- Carries current on a ceramic plate from a chip's clip to a power terminal. One shape must serve the positive and the negative side.
- Datum: the terminal's screw axis, seen from above.
- Terminal foot soldered over x ±3.5, y −6.8 to −1.2.
- Clip foot soldered over x 6.5 to 13.5, y −6.8 to −4.5.
- Ceramic edge at y −8.
- Neighbouring copper, at up to 1,200 V: beyond y 1.3 alongside the terminal, beyond x ±5 above y −2.5, and beyond x −6 and x 15 below it.
- Keep at least 0.8 mm from that copper and from the edge; gel covers all.
- 90 A rms, and one surge of 7,200 A²s.
- Copper on the ceramic's other face is 0.3 mm thick.
- Needed: 200,000 a year, for brazing.

An L answers both feet: a land 8 × 7.3 mm under the terminal and a spur 10 × 3.5 mm under the clip. I hold 1 mm to the neighbouring copper and to the ceramic's edge, which sets the spur's width.

The tight place is the spur between clip and land, 2.5 mm long and 3.5 × 0.3 = 1.05 mm² in section. At 90 A rms it loses about 0.4 W into the ceramic below. The 7,200 A²s surge warms it by about 42 K, so thicker copper isn't needed, and 0.3 mm matches the foil on the other face.

I take oxygen-free copper for the brazing furnace and blank it from strip. All corners have a 0.5 mm radius, and tumbling removes the burr so that the pad lies flat. Neither side needs a mirrored version.

The part in build123d (millimetres):

```python
"""DC pad."""

from build123d import *

CERAMIC_W = 16
FOIL_T, FOIL_R, MARGIN = 0.3, 0.5, 1  # bare ceramic round all copper
FOIL_W = CERAMIC_W - 2 * MARGIN
LAND_L, LAND_Y, SPUR_L, SPUR_Y = 8, 0.3, 10, -3.5  # DC pad
PAD_OUTLINE = [
    (-LAND_L / 2, -FOIL_W / 2), (LAND_L / 2 + SPUR_L, -FOIL_W / 2), (LAND_L / 2 + SPUR_L, SPUR_Y),
    (LAND_L / 2, SPUR_Y), (LAND_L / 2, LAND_Y), (-LAND_L / 2, LAND_Y)]
outline = PAD_OUTLINE

# Blanked before bonding instead of etched after it
with BuildPart() as island:
    with BuildSketch() as shape:
        Polygon(*outline, align=None)
        fillet(shape.vertices(), FOIL_R)
    extrude(amount=FOIL_T)

result = island.part
```
